We need the piece that joins a humanoid robot's waist drive to its pelvis plate; 20 a year. Take the vertical waist axis and the drive's mounting face as datum. The drive comes in from above: its 102 mm body rests on the face, its 80 mm motor passes below, and eight M4 screws sit on a 94 mm circle, two in each quarter, at 30° and 60° from straight ahead or straight back. The pelvis plate stands upright, its front face 118 mm behind the axis. It has six holes for M5, at 0 and ±42 mm across, 2 mm below and 30 mm above the datum face.

An inertial unit, 52 × 28 × 14 mm, must sit rigidly here, 83 mm behind the axis, on two M3 screws 44 mm apart. A front shield hangs from two M4 screws at ±40 mm, 46 mm ahead of the axis. A cover round the drive's front and sides needs two 3.4 mm holes at ±47 mm, 38 mm behind the axis.

About 13 kg of upper body rests on the drive; allow three times its weight. The drive's peak torque is 126 N m.

The load hangs 118 mm in front of its screws, so the bracket is a flat plate for the drive with a deep box at the back. I mill it from 7075-T6 plate.

Three times 13 kg at 118 mm is 45 N m. The box rises 38 mm above the 10 mm plate, so the upper screws stand 40 mm above the lower edge and share about 1,130 N, or 380 N each. The waist's 126 N m, over screw columns 84 mm apart, adds about 750 N a screw.

The box's rear wall is 15 mm thick, because the M5 threads go 11.3 mm into it. Its front wall starts 56 mm behind the axis, 5 mm clear of the drive's body. The pocket between them takes the inertial unit, and a slot in the floor lets its lead out. Beside the 80 mm bore, 13 mm of plate remains. The tapped holes end close to the pocket, so their drilling depth must be kept.

The part in build123d (millimetres):

```python
"""Waist bracket. The origin is midway between the hip roll axes: the waist axis stands at y = -30, the drive's mounting face lies at z = 7, and +y points back."""

import math
from build123d import *

TRUNK_Y, WAIST_RISE = -30, 65  # the waist drive's output face, from the origin
LEAD_IN = 0.5
CLEARANCE = {2.2: 2.5, 2.5: 2.9, 2.9: 3.4, 3: 3.4, 4: 4.5, 5: 5.5, 6: 6.6}
PITCH = {2: 0.4, 2.5: 0.45, 3: 0.5, 4: 0.7, 5: 0.8, 6: 1, 8: 1.25}
CUT = Mode.SUBTRACT


def across(axis, at):
    """The sketch plane square to an axis. Its coordinates are (y, z) for X, (x, z) for Y and (x, y) for Z."""
    return {"X": Plane.YZ.offset(at), "Y": Plane.XZ.offset(-at), "Z": Plane.XY.offset(at)}[axis]


def seat(way, spot, at):
    """A place on that plane, with its z along way ("+X", "-Z", ...)."""
    axis, sign = way[1], 1 if way[0] == "+" else -1
    plane = across(axis, at)
    return Plane(plane.from_local_coords(tuple(spot)), plane.x_dir, [sign * (axis == a) for a in "XYZ"]).location


def polar(radius, count, start=0, centre=(0, 0)):
    turns = [math.radians(start + 360 * k / count) for k in range(count)]
    return [(centre[0] + radius * math.cos(t), centre[1] + radius * math.sin(t)) for t in turns]


def both(*spots):
    """The spots and their mirror images."""
    return [(side * u, v) for u, v in spots for side in (1, -1)]


def symmetric(*half):
    """A whole outline from its right half."""
    return [*half, *((-p[0], *p[1:]) for p in half[::-1] if p[0])]


def oblong(u0, u1, v0, v1, radius=0):
    return [(u0, v0, radius), (u1, v0, radius), (u1, v1, radius), (u0, v1, radius)]


def joined(corners):
    """A face from corners (start, middle, end): arcs, with straight lines between them."""
    edges = []
    for (start, middle, end), (following, _, _) in zip(corners, corners[1:] + corners[:1]):
        if (end - start).length > 1e-5:
            edges.append(Edge.make_three_point_arc(start, middle, end))
        if (following - end).length > 1e-5:
            edges.append(Edge.make_line(end, following))
    return Face(Wire(edges))


def outline(points):
    """A face through corners (u, v) or (u, v, fillet radius)."""
    corners = []
    for before, here, after in zip([points[-1], *points], points, [*points[1:], points[0]]):
        p, radius = Vector(*here[:2]), here[2] if len(here) > 2 else 0
        if not radius:
            corners.append((p, p, p))
            continue
        a, b = (Vector(*before[:2]) - p).normalized(), (Vector(*after[:2]) - p).normalized()
        half = math.radians(a.get_angle(b)) / 2
        back = radius / math.tan(half)
        corners.append((p + a * back, p + (a + b).normalized() * (radius / math.sin(half) - radius), p + b * back))
    return joined(corners)


def prism(axis, shape, start, end, mode=Mode.ADD):
    """Extrudes an outline along an axis."""
    with BuildSketch(across(axis, start)) as sketch:
        add(shape if isinstance(shape, Face) else outline(shape))
    return extrude(sketch.sketch, abs(end - start), dir=[math.copysign(axis == a, end - start) for a in "XYZ"], mode=mode)


def rounds(axis, spots, diameter, start, end, mode=Mode.ADD):
    """Extrudes circles along an axis."""
    with BuildSketch(across(axis, start)) as sketch:
        with Locations(*spots):
            Circle(diameter / 2)
    return extrude(sketch.sketch, abs(end - start), dir=[math.copysign(axis == a, end - start) for a in "XYZ"], mode=mode)


def turned(profile, mode=Mode.ADD, places=(Location(),)):
    """Revolves corners (r, z) or (r, z, chamfer) about the z of each place."""
    points = []
    for before, here, after in zip([profile[-1], *profile], profile, [*profile[1:], profile[0]]):
        p = Vector(*here[:2])
        points += [p + (Vector(*q[:2]) - p).normalized() * here[2] for q in (before, after)] if len(here) > 2 else [p]
    with BuildSketch(Plane.XZ) as sketch:
        Polygon(*points, align=None)
    solid = revolve(sketch.sketch, Axis.Z, mode=Mode.PRIVATE)
    add([place * solid for place in places], mode=mode)


def drilled(axis, spots, diameter, start, end):
    rounds(axis, spots, diameter, start, end, CUT)


def sunk(axis, spots, start, end, profile):
    """Stepped holes (r, depth) from the face at start toward end."""
    way = ("+" if end > start else "-") + axis
    turned([(0, profile[0][1]), *profile, (0, profile[-1][1])], CUT, [seat(way, spot, start) for spot in spots])


def bored(axis, spots, diameter, start, end):
    """A seat with a lead-in."""
    r = diameter / 2
    sunk(axis, spots, start, end, [(r + LEAD_IN, 0), (r, LEAD_IN), (r, abs(end - start))])


def tapped(axis, spots, size, start, end):
    """Blind threads, drilled two pitches deeper."""
    depth, core = abs(end - start), (size - PITCH[size]) / 2
    sunk(axis, spots, start, end, [(size / 2, 0), (size / 2, depth), (core, depth), (core, depth + 2 * PITCH[size])])


MOTOR_D = 80
MOUNT_Z, MOUNT_R, MOUNT_T = 58, 47, 10  # the drive's mounting face, from its output face; radius of its screws; thickness of the plate that holds it
MOUNT_HOLES = polar(MOUNT_R, 4, 30) + polar(MOUNT_R, 4, 60)
ROLL_Y = 30  # output faces of the two hip roll drives, which are mounted on the same face of the pelvis plate
PELVIS_Y = ROLL_Y + MOUNT_Z
WAIST_FACE, WAIST_HALF, WAIST_TOP = WAIST_RISE - MOUNT_Z, 53, 45
WAIST_HOLES = [(x, z) for x in (-42, 0, 42) for z in (5, 37)]
SHIELD_HOLES, PELVIS_COVER_HOLES = both((40, -76)), both((47, 8))
IMU_Y, IMU_HOLE_X = 53, 22


def module_seat(axis, centre, face, back):
    """Pilot bore and screw holes for a joint module that comes in at face."""
    bored(axis, [centre], MOTOR_D, face, back)
    drilled(axis, [(centre[0] + u, centre[1] + v) for u, v in MOUNT_HOLES], CLEARANCE[4], face, back)


under = WAIST_FACE - MOUNT_T
with BuildPart() as bracket:
    prism("Z", symmetric((WAIST_HALF, -85, 14), (WAIST_HALF, PELVIS_Y)), under, WAIST_FACE)
    prism("Z", oblong(-WAIST_HALF, WAIST_HALF, 26, PELVIS_Y), WAIST_FACE, WAIST_TOP)
    prism("Z", oblong(-46, 46, 32, 73, 9), WAIST_FACE, WAIST_TOP, CUT)
    prism("Z", oblong(29, 44, 38, 58, 6.5), under, WAIST_FACE, CUT)  # lead of the inertial unit
    module_seat("Z", (0, TRUNK_Y), WAIST_FACE, under)
    tapped("Y", WAIST_HOLES, 5, PELVIS_Y, PELVIS_Y - 11.3)
    drilled("Z", SHIELD_HOLES, 4, under, WAIST_FACE)
    drilled("Z", both((IMU_HOLE_X, IMU_Y)), 3, under, WAIST_FACE)
    drilled("Z", PELVIS_COVER_HOLES, CLEARANCE[3], under, WAIST_FACE)

result = bracket.part
```
